Between an N jack and a copper strap, 1,500 W at 13.56 MHz has to pass a sensor on a short 50 ohm line. This part is the line's inner conductor.

Measure from the inner face of the panel that carries the jack. The jack's pin is 3 mm across, projects 4 mm and is soldered to this part. An earthed housing surrounds the line with a 16 mm bore, from 0 to 14 mm. From 10.5 to 16 mm there is an insulating bush with a hexagonal bore, 10.2 mm across flats, which slides over this part after soldering. Two screws then fix the bush to the housing, with two flats of its bore parallel to an edge of the jack's square flange. The strap lies flat against the part's end at 21 mm. It is 1 mm thick and held by an M6 x 10 screw on a 0.5 mm spring washer.

The pin is weak: tightening the screw must not twist it, nor the strap bend it. The current is 5.5 A in a matched line. Output is 400 a year, in dry air up to 40 °C.

Hexagon bar does half the work here. I saw 21 mm of 10 mm free-cutting brass and leave the last 11 mm as it is. Those flats slide in the bush with 0.2 mm of play, so the bush stops the rod after about 2 degrees of turn or 0.1 mm of side movement. The pin has to follow only that much. The round cup sets no angle, so a soldering jig must clamp the rod with two flats parallel to an edge of the jack's flange, within half a degree. That error adds to the turn the pin must follow, which makes about 2.5 degrees at worst. Beyond 2 degrees of error the bush won't go on and meet its screw holes.

The first 10 mm are turned down to 7 mm. In a 16 mm bore that makes 60 x ln(16/7) = 50 ohm. A cup of 3.1 mm, 4.5 mm deep, takes the pin with a little room for solder.

The other end is tapped M6, 10 mm deep, and the screw uses 8.5 mm of it. The tapping drill runs just past the hexagon into the neck and leaves a 1 mm wall there, which carries little load because the bush holds the hexagon beside it. Silver plating covers the surface, where the RF current flows, and takes solder well.

CAD program (CadQuery, mm):

```python
"""Input rod."""

import math

import cadquery as cq

PITCH = {3: 0.5, 4: 0.7, 6: 1, 8: 1.25}
ROD_D = 7
ROD_L = 21
ROD_NECK = 10
ROD_FLATS = 10
ROD_TAP = 10
PIN_D = 3
PIN_L = 4


def blind(d, depth):
    """Holes that end in the drill's point."""
    return (
        cq.Workplane("XZ")
        .polyline([(0, 0), (d / 2, 0), (d / 2, -depth), (0, -depth - 0.3 * d)])
        .close()
        .revolve(360, (0, 0, 0), (0, 1, 0))
    )


def tapped(thread, depth):
    core = blind(thread - PITCH[thread], depth + 2 * PITCH[thread])
    return core.union(cq.Workplane("XY").circle(thread / 2).extrude(-depth))


neck = cq.Workplane("XY").circle(ROD_D / 2).extrude(-ROD_NECK).faces(">Z").chamfer(0.3)

result = (
    cq.Workplane("XY")
    .workplane(offset=-ROD_L)
    .polygon(6, ROD_FLATS / math.cos(math.pi / 6))
    .extrude(ROD_L - ROD_NECK)
    .union(neck)
    .cut(blind(PIN_D + 0.1, PIN_L + 0.5))
    .cut(tapped(6, ROD_TAP).rotate((0, 0, 0), (1, 0, 0), 180).translate((0, 0, -ROD_L)))
)
```
